Needed 400,000 times a year, this piece joins a small motor and a geared propeller spindle into one drive for a toy quadcopter's arm. From the rotor axis at the level of a ledge in the arm, the motor (can 7 x 20 mm, shaft down, with a 3.7 mm pinion) stands 11.1 mm inward with its face 0.8 mm down; two flanged bushes, 3 mm across and 2.5 mm long, seat 1.25 mm down and 16.2 mm up; and a 19.7 mm gear turns between 2.4 and 4.8 mm down. The ledge's opening has a radius of 12.9 mm round the rotor and 6.9 mm round the motor; a pad with a hole for a 1.4 x 5 mm tapping screw, which reaches 4 mm above it, lies level 21.4 mm inward, and the cover's two posts with 1.65 mm bores end 1.15 mm up, 3.2 mm outward and 8.1 mm aside; the teeth push with 0.87 N and the rotor lifts 0.45 N.

Gear teeth this small need a true centre distance, so one ABS moulding holds the motor and both bushes, and the mould sets the 11.1 mm.

The bushes press into 2.95 mm seats at the ends of a tower. The motor's socket is 7.1 mm wide, with three V-shaped ribs that leave 6.85 mm between them. The can crushes their edges, so it sits tight although the socket has draft. It stops on a lip whose 4.6 mm hole lets the pinion through.

A flange 0.8 mm wide lies on the ledge, and a skirt below it surrounds the gear. Two pegs on the roof fit the posts' bores, and the posts crush two 0.35 mm pips, which take up tolerance. A tail reaches the pad and takes one screw from below. It also has a slot for the motor's leads. Webs tie the socket to tower and tail.

The model, in FreeCAD:

```python
"""Motor holder. The origin is on the rotor's axis, 42.2 mm below the ledge; z points up and x outward along the arm."""

import math
import FreeCAD as App
import Part
from FreeCAD import Vector

WALL = 0.9  # the holder's nominal wall
DRAFT = 0.8
GUARD_PEG = (3.2, 8.1)
MODULE = 0.3
PINION_TEETH = 10
GEAR_TEETH = 64
CENTRES = MODULE * (PINION_TEETH + GEAR_TEETH) / 2
MOTOR_D = 7
MOTOR_Z = 41.4
GEAR_Z = 37.4
GEAR_HUB_H = 2.9
BUSH_D = 3
BUSH_L = 2.5
BUSH_FLANGE_T = 0.5
END_PLAY = 0.3
PRESS = 0.05
MOTOR_CRUSH = 0.15
CRUSH_RIBS = 3
CRUSH_RIB_W = 0.8
TOWER_D, TOWER_BORE, TOWER_TOP = 5.2, 2.7, 58.4
TOWER_BOTTOM = GEAR_Z + GEAR_HUB_H + END_PLAY / 2 + BUSH_FLANGE_T
RING_R, RING_TAIL_R, RING_BOTTOM, ROOF_Z, FLANGE, DRIVE_WALL = 12.8, 6.8, 36.3, 42.2, 0.8, WALL
SOCKET_D, SOCKET_TOP, SOCKET_GRIP, SOCKET_LIP_D = 9.2, 49, 6.4, 4.6
ROOF_HOLES, ROOF_HOLE_D, ROOF_HOLE_R = (0, 120, 240), 7.5, 7.5
TAIL_SCREW_X, TAIL_COMB_X, TAIL_END, TAIL_W, TAIL_TOP, PIP_H = -21.4, -24.6, -25.3, 4.2, 47, 0.35  # the holder's tail is screwed to the pad in the arm
PILOT_D = 1.1
BOSS_D = 3.1
PEG_D = 1.7
PEG_BOSS_D = 3.7
PLAY = 0.1
LEAD_SLOT_W = 1
LEAD_SLOT_H = 3


def post(x, y, d, tip, root, draft=DRAFT):
    """A boss, peg or cored hole: d across at its tip, and wider toward its root."""
    height = abs(root - tip)
    wide = d / 2 + height * math.tan(math.radians(draft))
    base, direction = Vector(x, y, tip), Vector(0, 0, root - tip)
    return Part.makeCone(d / 2, wide, height, base, direction) if draft else Part.makeCylinder(d / 2, height, base, direction)


def rib(x0, x1, y0, y1, tip, root, draft=DRAFT):
    """A rib or pocket of that plan at its tip, and wider toward its root."""
    more = abs(root - tip) * math.tan(math.radians(draft))
    low, high = (more, 0) if tip > root else (0, more)
    # A wedge tapers along its y, so it is drawn lying down and then stood up
    wedge = Part.makeWedge(x0 - low, min(tip, root), -y1 - low, -y1 - high, x0 - high,
                           x1 + low, max(tip, root), -y0 + low, -y0 + high, x1 + high)
    return wedge.rotated(Vector(0, 0, 0), Vector(1, 0, 0), 90)


def comb(x, ys, top, root):
    """A cross rib with a slot for a pair of leads at each y."""
    half = max(ys) + LEAD_SLOT_W / 2 + WALL + 0.1
    slits = [rib(x - 1, x + 1, y - LEAD_SLOT_W / 2, y + LEAD_SLOT_W / 2, top - LEAD_SLOT_H, top + 1) for y in ys]
    return rib(x - WALL / 2, x + WALL / 2, -half, half, top, root, 0.5).cut(slits)


def teardrop(more, z):
    """The plan of a drive at height z: round the gear, with a tail round the motor."""
    big, small = RING_R + more, RING_TAIL_R + more
    sin = (big - small) / CENTRES
    cos = math.sqrt(1 - sin * sin)
    a, b = Vector(-big * sin, big * cos, z), Vector(-CENTRES - small * sin, small * cos, z)
    c, d = Vector(b.x, -b.y, z), Vector(a.x, -a.y, z)
    outline = [Part.Arc(d, Vector(big, 0, z), a), Part.LineSegment(a, b), Part.Arc(b, Vector(-CENTRES - small, 0, z), c), Part.LineSegment(c, d)]
    return Part.Wire([curve.toShape() for curve in outline])


def drafted(more, root, tip, draft=DRAFT):
    """The teardrop at height root, drawn to height tip and narrowing on the way."""
    less = abs(tip - root) * math.tan(math.radians(draft))
    return Part.makeLoft([teardrop(more, root), teardrop(more - less, tip)], True, True)


def turned(profile):
    """The solid of revolution about z inside a profile of (radius, z)."""
    outline = [Vector(0, 0, profile[0][1]), *(Vector(r, 0, z) for r, z in profile), Vector(0, 0, profile[-1][1])]
    face = Part.Face(Part.makePolygon(outline + outline[:1]))
    return face.revolve(Vector(0, 0, 0), Vector(0, 0, 1), 360)


roof_top, motor, r = ROOF_Z + DRIVE_WALL, -CENTRES, CRUSH_RIB_W / 2
sections = []
for z, reach in ((MOTOR_Z - 0.2, r), (MOTOR_Z + SOCKET_GRIP, r), (SOCKET_TOP - 0.4, r - 0.3)):
    corners = [Vector(reach, 0, z), Vector(0, reach, z), Vector(-reach, 0, z), Vector(0, -reach, z)]
    sections.append(Part.makePolygon(corners + corners[:1]))
crush_rib = Part.makeLoft(sections, True, True)

holder = drafted(0, ROOF_Z, RING_BOTTOM)
holder = holder.makeFillet(0.4, [e for e in holder.Edges if e.CenterOfMass.z < RING_BOTTOM + 0.01])
holder = holder.cut(drafted(-DRIVE_WALL, RING_BOTTOM, ROOF_Z))
holder = holder.fuse(Part.Face(teardrop(FLANGE, ROOF_Z)).extrude(Vector(0, 0, DRIVE_WALL))).removeSplitter()
holes = []
for angle in ROOF_HOLES:
    a = math.radians(angle)
    holes.append(Part.makeCylinder(ROOF_HOLE_D / 2, DRIVE_WALL, Vector(ROOF_HOLE_R * math.cos(a), ROOF_HOLE_R * math.sin(a), ROOF_Z)))
holder = holder.cut(holes)
holder = holder.multiFuse([post(0, 0, TOWER_D, TOWER_TOP, roof_top), post(0, 0, TOWER_D + 0.2, TOWER_BOTTOM, ROOF_Z)]).removeSplitter()
holder = holder.multiFuse([post(motor, 0, SOCKET_D, SOCKET_TOP, roof_top), post(motor, 0, SOCKET_D, MOTOR_Z - DRIVE_WALL, ROOF_Z)]).removeSplitter()
holder = holder.fuse(rib(motor + MOTOR_D / 2 + 0.5, -TOWER_D / 2 + 0.5, -DRIVE_WALL / 2, DRIVE_WALL / 2, SOCKET_TOP - 0.5, roof_top)).removeSplitter()
pegs = [post(GUARD_PEG[0], s * GUARD_PEG[1], PEG_D - 0.3, roof_top + 2, roof_top) for s in (1, -1)]
pips = [post(GUARD_PEG[0] + PEG_BOSS_D / 2 - 0.5, s * GUARD_PEG[1], 0.1, roof_top + PIP_H, roof_top, 45) for s in (1, -1)]
holder = holder.multiFuse(pegs + pips).removeSplitter()

# Tail: a boss for the screw from below, a rib to the motor's socket, and a slot for the motor's leads
holder = holder.fuse(rib(TAIL_END, motor - RING_TAIL_R, -TAIL_W / 2, TAIL_W / 2, roof_top, ROOF_Z, 0)).removeSplitter()
holder = holder.multiFuse([post(TAIL_SCREW_X, 0, BOSS_D, TAIL_TOP, roof_top), comb(TAIL_COMB_X, (0,), TAIL_TOP + LEAD_SLOT_H, roof_top)]).removeSplitter()
holder = holder.fuse(rib(TAIL_COMB_X, motor - MOTOR_D / 2 - 0.5, -DRIVE_WALL / 2, DRIVE_WALL / 2, TAIL_TOP, roof_top)).removeSplitter()
holder = holder.cut(post(TAIL_SCREW_X, 0, PILOT_D, TAIL_TOP, ROOF_Z, 0))

# Bores of the tower and of the motor's socket, each with a lead-in
seat, bore = (BUSH_D - PRESS) / 2, (MOTOR_D + PLAY) / 2
tower = [(seat + 0.2, TOWER_BOTTOM), (seat, TOWER_BOTTOM + 0.3), (seat, TOWER_BOTTOM + BUSH_L + 0.2), (TOWER_BORE / 2 - 0.15, TOWER_BOTTOM + BUSH_L + 0.2),
         (TOWER_BORE / 2, TOWER_TOP - BUSH_L - 0.2), (seat, TOWER_TOP - BUSH_L - 0.2), (seat, TOWER_TOP - 0.3), (seat + 0.1, TOWER_TOP)]
socket = [(SOCKET_LIP_D / 2, MOTOR_Z - DRIVE_WALL), (SOCKET_LIP_D / 2, MOTOR_Z), (bore, MOTOR_Z), (bore + 0.08, SOCKET_TOP - 0.3), (bore + 0.16, SOCKET_TOP)]
holder = holder.cut([turned(tower), turned(socket).translated(Vector(motor, 0, 0))])

# The socket has draft and clears the motor; the can is pushed in by hand and crushes the edges of straight V ribs, which stand clear of the webs
crush_rib.translate(Vector(motor + (MOTOR_D - MOTOR_CRUSH) / 2 + r, 0, 0))
crush_ribs = [crush_rib.rotated(Vector(motor, 0, 0), Vector(0, 0, 1), 90 + i * 360 / CRUSH_RIBS) for i in range(CRUSH_RIBS)]
holder = holder.multiFuse(crush_ribs).removeSplitter()

result = holder
Part.show(result)
```
